This shaft carries torque from an actuator down to the disc of a water valve. Heights are from the bore centre.

- Disc: 14 mm round socket from 38.5 to 33.5, then an 11.06 mm square down to 17.5.
- Rubber seat: 13.4 mm hole at 38 to 49.
- Bushes: 14 mm bore at 49.1 to 64.1; 14.02 mm at 136 to 151, with 15.6 mm mouths.
- Body bore: 14.3 mm up to 121, then 15 mm up to 136.
- Retaining screw: 4 mm dog from the front at 126.
- Actuator: 11.06 mm square socket from 153.5 to 172, with a 16 mm countersunk mouth.

It goes in from above. It must seal against 16 bar of water in the 14.3 mm bore and against weather in the top bush. Worst torque is 63 N m, with 3.9 kN sideways at the disc. Its top should show the disc's direction. Quantity: 3,000 a year.

Torque, side load and water together call for hardened stainless 420. It is turned from bar, milled, hardened and ground to 13.97 mm.

Both ends have an 11 mm square. The flats run out in 30 degree ramps, which lead the stem through rubber and bushes instead of catching on them.

Two O-ring grooves, 11.2 mm in diameter and 2.4 mm wide, lie at 116 and 145. With 1.8 mm cord the rings stand at 14.8 mm, so they pass the 15 mm bore and its screw hole freely, and are then squeezed 14% and about 22%. A 5 mm groove at 126 takes the screw's dog and lets the stem turn.

These grooves and the squares are about equally weak in torsion: 16 x 63 N m / (π x 11.2³) is about 230 MPa, low for hardened 420. The grooves' corners are rounded 0.5 mm. A 2 mm slot in the top lies as the disc does.

CAD program (CadQuery, mm):

```python
"""Upper stem."""

import math
import cadquery as cq

BOSS_Z = 126
TOP = 155
STEM_D = 14
FLAT_Z = 38
SQUEEZE = 0.5  # of the liner by the disc
HUB_END = FLAT_Z + SQUEEZE
SQUARE = 11
UPPER_SOCKET = 5
DISC_SQUARE = 16
JOURNAL_D = STEM_D - 0.03
STEM_OUT, DRIVE_L, DRIVE_LEAD, RAMP = 16, 18, 2.2, 30  # the flats run out in ramps that lead into liner and bushes
MARK_W = 2
MARK_DEPTH = 1.5
GROOVE_D = 11.2
GROOVE_R = 0.5
KEEP_W = 5
GLAND_W = 2.4
GLANDS = (116, 145)
STEM_GROOVES = [(BOSS_Z, KEEP_W), *[(z, GLAND_W) for z in GLANDS]]  # middle, width
UPPER_SHOULDER = HUB_END - UPPER_SOCKET + 0.3
UPPER_END = UPPER_SHOULDER - DISC_SQUARE + 0.5


def tan(degrees):
    return math.tan(math.radians(degrees))


r, end = JOURNAL_D / 2, TOP + STEM_OUT
stem = (
    cq.Workplane("XZ")
    .polyline([(0, UPPER_END), (r - 1.5, UPPER_END), (r, UPPER_END + 1.5), (r, end - DRIVE_LEAD), (r - DRIVE_LEAD, end), (0, end)])
    .close()
    .revolve(360, (0, 0, 0), (0, 1, 0))
)
for z, width in STEM_GROOVES:
    profile = (
        cq.Sketch()
        .push([((GROOVE_D + r) / 2, z)])
        .rect(r, width)
        .reset()
        .vertices()
        .fillet(GROOVE_R)
    )
    stem = stem.cut(cq.Workplane("XZ").placeSketch(profile).revolve(360, (0, 0, 0), (0, 1, 0)))

flat, ramp = SQUARE / 2, (STEM_D - SQUARE) / tan(RAMP)
flats = (
    cq.Workplane("XZ")
    .polyline([(flat, UPPER_END), (STEM_D - flat, UPPER_END), (STEM_D - flat, UPPER_SHOULDER + ramp), (flat, UPPER_SHOULDER)])
    .close()
    .polyline([(flat, end), (flat, end - DRIVE_L), (STEM_D - flat, end - DRIVE_L - ramp), (STEM_D - flat, end)])
    .close()
    .extrude(r, both=True)
)
for side in range(0, 360, 90):
    stem = stem.cut(flats.rotate((0, 0, 0), (0, 0, 1), side))

mark = cq.Workplane("XY", origin=(0, 0, end - MARK_DEPTH)).box(STEM_D, MARK_W, MARK_DEPTH, centered=(True, True, False))
stem = stem.cut(mark)  # lies as the disc does

result = stem
```
